A delivery robot's drive wheel runs on its own bearings, and this part brings the gearbox torque to it, 60 Nm at peak in both directions. Measured outward from the wheel hub's outer face, the 20 mm gearbox shaft ends at 20.5 mm; its 6 x 6 key is 18 mm long, stops 1 mm short of the shaft's end and stands 12.5 mm from the axis. The hub has a 55 mm bore and six M6 threads on a 72 mm circle in a 90 mm boss. The bearings' outer rings end 5.5 mm inside the face and must be kept from creeping out, while a fixed spigot and its circlip, up to 40 mm across, reach to 1 mm inside the face and must not be touched. A cover stands 30 mm outside the face; its upright ribs, 44 mm ahead of and behind the axle, reach in to 17.5 mm. We need 2,000 a year.

The part has to do two jobs at once: carry torque from shaft to wheel, and hold the bearings' outer rings. A flanged ring turned from C45 bar does both.

The 88 x 7 mm flange takes six M6 screws. At 60 Nm each carries 60 / 0.036 / 6 = 278 N, so friction under the heads is enough. A 5.4 mm pilot enters the 55 mm bore, centres the ring and stops 0.1 mm short of the bearing. A 46 mm pocket inside it leaves only the outer ring covered and clears the circlip.

The 38 mm hub runs out to the shaft's end so that the whole 18 mm of key works: 60 Nm / 10 mm / (2.5 x 18 mm²) = 133 MPa, which C45 bears. Pilot and bore are turned in one chucking, so the wheel and shaft stay in line. The keyway is broached and the ring is blackened.

The part in CadQuery (millimetres):

```python
"""Drive ring. It is keyed to the gearbox shaft, screwed to the wheel, and traps the bearings' outer rings.

z is the wheel's axis and runs outward from the robot's middle; the hub's outer face lies at z = 220.5.
"""

import cadquery as cq

CLEAR = {3: 3.4, 4: 4.5, 5: 5.5, 6: 6.6, 8: 9, 10: 11}
LEAD = 0.5  # lead-in chamfer
WHEEL_W = 38
TRACK = 403
SHAFT_D = 20
SHAFT_END = 241
KEY_W = 6
KEYWAY_TOP = 12.8
BEARING_D = 55
BEARING_W = 13
BEARING_X = 189
BEARING_SEAT, HUB_CLIP = BEARING_D - 0.02, BEARING_X + 2 * BEARING_W + 0.1  # N7, as the outer rings turn; C3 play allows for it
RIM_OUT = (TRACK + WHEEL_W) / 2
RING_D = 88
RING_T = 7
RING_HUB = 38
RING_POCKET = 46
RING_PCD = 72


def turned(outline):
    """A body of revolution about z, from its outline as diameter, z."""
    return cq.Workplane("XZ").polyline([(d / 2, z) for d, z in outline]).close().revolve(360, (0, 0), (0, 1))


RING_FRONT = [(RING_HUB - 2, SHAFT_END), (RING_HUB, SHAFT_END - 1), (RING_HUB, RIM_OUT + RING_T), (RING_D, RIM_OUT + RING_T)]
RING_BACK = [(BEARING_D - 1, HUB_CLIP), (BEARING_SEAT - 0.05, HUB_CLIP + LEAD), (BEARING_SEAT - 0.05, RIM_OUT), (RING_D, RIM_OUT)]
RING_INSIDE = [(RING_POCKET, HUB_CLIP), (RING_POCKET, RIM_OUT + 1), (SHAFT_D + 1, RIM_OUT + 1), (SHAFT_D, RIM_OUT + 1 + LEAD), (SHAFT_D, SHAFT_END)]

keyway = cq.Workplane("XY", origin=(0, 0, RIM_OUT)).box(
    KEYWAY_TOP, KEY_W, SHAFT_END - RIM_OUT, centered=(False, True, False)
)
screw_holes = (
    cq.Workplane("XY", origin=(0, 0, RIM_OUT))
    .polarArray(RING_PCD / 2, 30, 360, 6)
    .circle(CLEAR[6] / 2)
    .extrude(RING_T)
)

result = turned(RING_FRONT + RING_BACK[::-1] + RING_INSIDE).cut(keyway).cut(screw_holes)
```
